Below the left knee, an exoskeleton's cuff needs a soft wrap that holds the calf to a stiff outer shell.

All heights are below the knee axis. The leg's form is 119 × 127 at 40 mm and narrows to 85 × 94 at 325 mm. The shell covers the outer side from 88 to 244, up to 91 round the leg, and its edges must not lie bare. A mounting block, 26 wide and 92 high, centred at 175, joins the shell to the strut 5 mm outside it. The wrap lies in that gap.

Two straps, 75 wide, pull the wrap shut on the inner side at heights of 122 and 252, and need room to tighten. Edge tape adds 1.5 mm all round.

The knee bends to 125°, with the calf folding towards the thigh. It is worn over trousers for hours. Yearly need: 200.

Pile-faced fabric, 3 mm thick, fits the 5 mm gap and gives the straps' hook tape a grip at any girth. It is cut flat, edged with tape and bonded to the shell.

Because the leg tapers, the pattern is laid out on the cone-like form and then flattened. The straps so run level when the wrap is on.

The only opening is 28 × 94, which leaves 1 mm round the mounting block. On the outer side the fabric reaches from about 66 to 254 below the knee. It therefore passes the shell by 22 mm at the top and 10 at the foot, and covers its edges.

Behind the leg the upper edge drops to about 120 below the knee, so less fabric is pinched when the calf folds up. Each end has two tabs, 72 high before taping, with a rounded notch between them, so the straps tighten separately on the taper. The ends are cut to lie 18 mm apart, and the tape on both leaves 15 for take-up.

The model, in CadQuery:

```python
"""Shin wrap left."""

import math
import cadquery as cq
from cadquery import Vector

SIDES = (-1, 1)


def polar(r, angle):
    return (r * math.cos(math.radians(angle)), r * math.sin(math.radians(angle)))


SHANK_IN = -14
SEAT_L = 92
SEAT_T = 5
SHIN_SEAT_W = 26
SHIN_SEAT_Y = -175
WRAP_T = 3
BINDING_OUT = 1.5
STRAP_W = 75
TAB_GAP = 9
TAB_R = 7
SHIN_FORM = dict(heights=(-325, -40), radius=27, closure=4, flats=[(0, 43, 59), (42, 48, 63), (82, 46, 62), (120, 45, 61), (162, 39, 55), (218, 44, 60), (278, 46, 62), (318, 48, 63)])
SHIN_LOOPS, SHIN_NOTCH = (-252, -122), (32, 22)
SHIN_TOP = [(70, -68, 150), (-18, -66, 30), (-72, -120, 25), (-118, -122, 30)]
SHIN_FOOT = [(55, -254, 80), (-55, -254, 80)]


def rounded(corners):
    """A closed outline with a radius at each corner."""
    arcs = []
    for k, (x, y, r) in enumerate(corners):
        corner = Vector(x, y)
        back = (Vector(*corners[k - 1][:2]) - corner).normalized()
        ahead = (Vector(*corners[(k + 1) % len(corners)][:2]) - corner).normalized()
        half = back.getAngle(ahead) / 2
        reach = r / math.tan(half)
        middle = corner + (back + ahead).normalized() * (r / math.sin(half) - r)
        arcs.append((corner + back * reach, middle, corner + ahead * reach))
    edges = []
    for k, arc in enumerate(arcs):
        edges.append(cq.Edge.makeLine(arcs[k - 1][2], arc[0]))
        edges.append(cq.Edge.makeThreePointArc(*arc))
    return cq.Wire.assembleEdges(edges)


def rotated(d, axis, angle):
    """A direction turned about a unit axis, by an angle in radians."""
    return d * math.cos(angle) + axis.cross(d) * math.sin(angle) + axis * (axis.dot(d) * (1 - math.cos(angle)))


def grown(core, distance):
    """The solid that reaches so far out from the core, with round edges."""
    shells = core.shell([], distance).Shells()
    return cq.Solid.makeSolid(max(shells, key=lambda s: s.Area()))


class Cuff:
    """The tapered form that a cuff's layers are bent round: flats with bends of one radius between them.
    On a pattern, u runs ahead from the strut and v up the leg; w is measured outward from the wrap's inner face."""

    def __init__(self, inner_face, heights, radius, closure, flats):
        self.radius, self.rims = radius, []
        for k, y in enumerate(heights, 1):
            middle, rim = Vector(0, y, inner_face - flats[0][k]), []
            for a, b in zip(flats, flats[1:] + flats[:1]):
                (ca, sa), (cb, sb), ha, hb = polar(1, a[0]), polar(1, b[0]), a[k] - radius, b[k] - radius
                rim.append(middle + Vector(ha * cb - hb * ca, 0, ha * sb - hb * sa) * (1 / (sb * ca - sa * cb)))
            self.rims.append(rim)
        edges = [(low, (high - low).normalized()) for low, high in zip(*self.rims)]
        normals = [(edges[k][0] - edges[k - 1][0]).cross(edges[k][1]).normalized() * -1 for k in range(len(flats))]
        self.chains = {}
        for way, order in ((1, range(closure)), (-1, range(-1, closure - len(flats) - 1, -1))):
            origin, u, v, n = Vector(0, 0, inner_face), Vector(-1, 0, 0), Vector(0, 1, 0), Vector(0, 0, 1)
            chain = self.chains[way] = []
            for k in order:
                at, axis = edges[k]
                line, along = Vector((at - origin).dot(u), (at - origin).dot(v)), Vector(axis.dot(u), axis.dot(v))
                onward, angle = Vector(along.y, -along.x) * way, n.getAngle(normals[k + (way > 0)])
                chain.append(((origin, u, v, n), (line, along, onward, angle, at, axis)))
                u, v, n = [rotated(d, axis, -way * angle) for d in (u, v, n)]
                past = line + onward * (radius * angle)
                origin = at + n * radius - u * past.x - v * past.y
            chain.append(((origin, u, v, n), None))

    def point(self, flat, w):
        """Where a point of the pattern lies on the leg."""
        for (origin, u, v, n), bend in self.chains[1 if flat.x >= 0 else -1]:
            if not bend or (past := (flat - bend[0]).dot(bend[2])) <= 0:
                return origin + u * flat.x + v * flat.y + n * w
            line, along, onward, angle, at, axis = bend
            if (turned := past / self.radius) < angle:
                out = n * math.cos(turned) + (u * onward.x + v * onward.y) * math.sin(turned)
                return at + axis * (flat - line).dot(along) + out * (self.radius + w)

    def closure(self, height):
        """The middle of the flat where the wrap's ends meet, at that height of the leg, and the direction across it to the back."""
        (back, front), normal = [self.chains[way][-2][1][4:] for way in SIDES], self.chains[1][-1][0][3]
        a, b = [at + axis * ((height - at.y - normal.y * self.radius) / axis.y) for at, axis in (back, front)]
        return (a + b) * 0.5 + normal * self.radius, (a - b).normalized()

    def on_closure(self, way, height, across):
        """The pattern's point that lies at that height, so far short of the closure's middle."""
        origin, u, v, _ = self.chains[way][-1][0]
        middle, to_back = self.closure(height)
        point = middle - to_back * (way * across) - origin
        return (point.dot(u), point.dot(v))

    def pattern(self, top, foot, loops, notch):
        """A wrap: each end has a tab for each loop, and a notch between them."""
        half, ends = STRAP_W / 2 - BINDING_OUT, {}
        for way in SIDES:
            low, high = [[(*self.on_closure(way, y + s * half, TAB_GAP), TAB_R) for s in SIDES] for y in loops]
            ends[way] = [*low, (*self.on_closure(way, sum(loops) / 2, TAB_GAP + notch[0]), notch[1]), *high]
        return rounded([*ends[1], *top, *ends[-1][::-1], *foot[::-1]])

    def layer(self, wires, inside, w0, w1):
        """The pattern bent round the form between w0 and w1, with its edges square to the sheet; inside is a point of the pattern's material."""
        low, high = self.rims
        sides = [(low[k - 1], low[k], high[k], high[k - 1]) for k in range(len(low))]
        faces = [cq.Face.makeFromWires(cq.Wire.makePolygon(p, close=True)) for p in (low, high, *sides)]
        core = cq.Solid.makeSolid(cq.Shell.makeShell(faces))
        sheet = grown(core, self.radius + w1).cut(grown(core, self.radius + w0))
        middle = self.point(inside, (w0 + w1) / 2)
        for wire in wires:
            walls = []
            for edge in wire.Edges():
                count = max(round(edge.Length() / 10), 5)
                flat = [edge.positionAt(k / count) for k in range(count + 1)]
                lines = [
                    cq.Edge.makeSpline([self.point(p, w) for p in flat], parameters=[float(k) for k in range(count + 1)])
                    for w in (w0 - 1, w1 + 1)
                ]
                walls.append(cq.Face.makeRuledSurface(*lines))
            pieces = sheet.split(cq.Shell.makeShell(walls)).Solids()
            sheet = next(s for s in pieces if s.isInside(middle))
        return cq.Workplane(obj=sheet)


SHIN_CUFF = Cuff(SHANK_IN - SEAT_T, **SHIN_FORM)


def shin_outline():
    return SHIN_CUFF.pattern(SHIN_TOP, SHIN_FOOT, SHIN_LOOPS, SHIN_NOTCH)


def shin_wrap_pattern():
    x, y = (SHIN_SEAT_W + 2) / 2, (SEAT_L + 2) / 2
    seat = rounded([(sx * x, SHIN_SEAT_Y + sy * y, 5) for sx, sy in ((-1, -1), (1, -1), (1, 1), (-1, 1))])
    return [shin_outline(), seat]


WRAP = (0, WRAP_T)


def make_shin_wrap_left():
    return SHIN_CUFF.layer(shin_wrap_pattern(), Vector(SHIN_SEAT_W, SHIN_SEAT_Y), *WRAP)


result = make_shin_wrap_left()
```
